Job: join a level cross brace to a drone's landing leg, partway along the leg. The leg is a carbon tube 20 mm across with a 1 mm wall, leaning 21° from the upright. Take its axis as datum. The brace ends in a flat eye, 5 mm thick and 12 mm wide, with a 4.5 mm hole for an M4 bolt. The hole's axis is level, square to leg and brace, and 20.5 mm from the leg's axis. The eye reaches 6 mm past the hole toward the leg, and its end is rounded with a radius of 5.5 mm. On the other side, 10 mm from the hole, the brace widens to a round 19 mm shoulder. A hard landing pulls the brace with 110 N. The tube mustn't be drilled here. Outdoor use; 240 a year.

With no hole allowed in the tube, the part is a ring bonded round it. The bore is 20.2 mm for the adhesive, chamfered at both ends, and the ring is 25 mm outside and 14 mm long. The bond covers about 830 mm², so 110 N gives little more than 0.1 MPa on average. The pull passes 7 mm below the ring's middle and tilts it, which brings the bond's ends to an estimated 2 MPa, still low.

Two ears, each 3 mm thick, take the eye between them, so the bolt is held on both sides. The slot is 5.1 mm wide. The bolt closes the last 0.1 mm and grips the eye without play. The slot's floor lies 8 mm behind the bolt, clear of the eye's end. The slot's rounded corners come closer and leave the eye's edges only 0.1 mm, so the brace is drawn away from the leg, as far as the bolt's play allows, while the bolt is tightened.

The ears end 7 mm beyond the bolt. As the leg leans 21°, their corners swing toward the brace's shoulder; 3 mm chamfers keep them 2 mm away.

6061 aluminium is light and mills easily. One profile 14 mm high gives ring, ears and slot, and the bolt hole is drilled from the side.

The part in CadQuery (millimetres):

```python
"""Leg collar. Bonded on the leg; its bolt draws the ears onto the brace's eye."""

import cadquery as cq

CLEAR = {3: 3.4, 4: 4.5, 5: 5.5}  # ISO 273 clearance holes
BOND = 0.2  # epoxy gap on a diameter
LEAD_IN = 0.4
LEG_D = 20
KNUCKLE_FILLET = 3.2
TONGUE_FILLET = 2.2
BOSS_D = 25
COLLAR_H, COLLAR_EYE_X, COLLAR_EAR_T, COLLAR_CHAMFER, EYE_PLAY = 14, -20.5, 3, 3, 0.1
EYE_T = 5

COLLAR_W = EYE_T + EYE_PLAY + 2 * COLLAR_EAR_T
EAR_L = COLLAR_H / 2 - COLLAR_EYE_X

ears = cq.Workplane("XY").box(EAR_L, COLLAR_W, COLLAR_H).translate((-EAR_L / 2, 0, 0))

tongue = (
    cq.Workplane("XY")
    .box(BOSS_D, EYE_T + EYE_PLAY, COLLAR_H)
    .edges("|Z")
    .fillet(TONGUE_FILLET)
    .translate((-BOSS_D, 0, 0))
)

bore = cq.Workplane("XY").circle((LEG_D + BOND) / 2).extrude(COLLAR_H / 2, both=True)

bolt = (
    cq.Workplane("XZ")
    .center(COLLAR_EYE_X, 0)
    .circle(CLEAR[4] / 2)
    .extrude(COLLAR_W, both=True)
)

collar = (
    cq.Workplane("XY")
    .circle(BOSS_D / 2)
    .extrude(COLLAR_H / 2, both=True)
    .union(ears)
    # the corners where the ears meet the boss
    .edges("|Z")
    .edges(cq.selectors.BoxSelector((-BOSS_D / 2, -COLLAR_W, -COLLAR_H), (0, COLLAR_W, COLLAR_H)))
    .fillet(KNUCKLE_FILLET)
    .cut(bore)
    # the chamfer at the mouths of the bore
    .edges("%CIRCLE")
    .filter(lambda e: abs(e.radius() - (LEG_D + BOND) / 2) < 1e-3)
    .chamfer(LEAD_IN)
    .cut(tongue)
    .edges("|Y")
    .edges("<X")
    .chamfer(COLLAR_CHAMFER)
    .cut(bolt)
)

result = collar
```
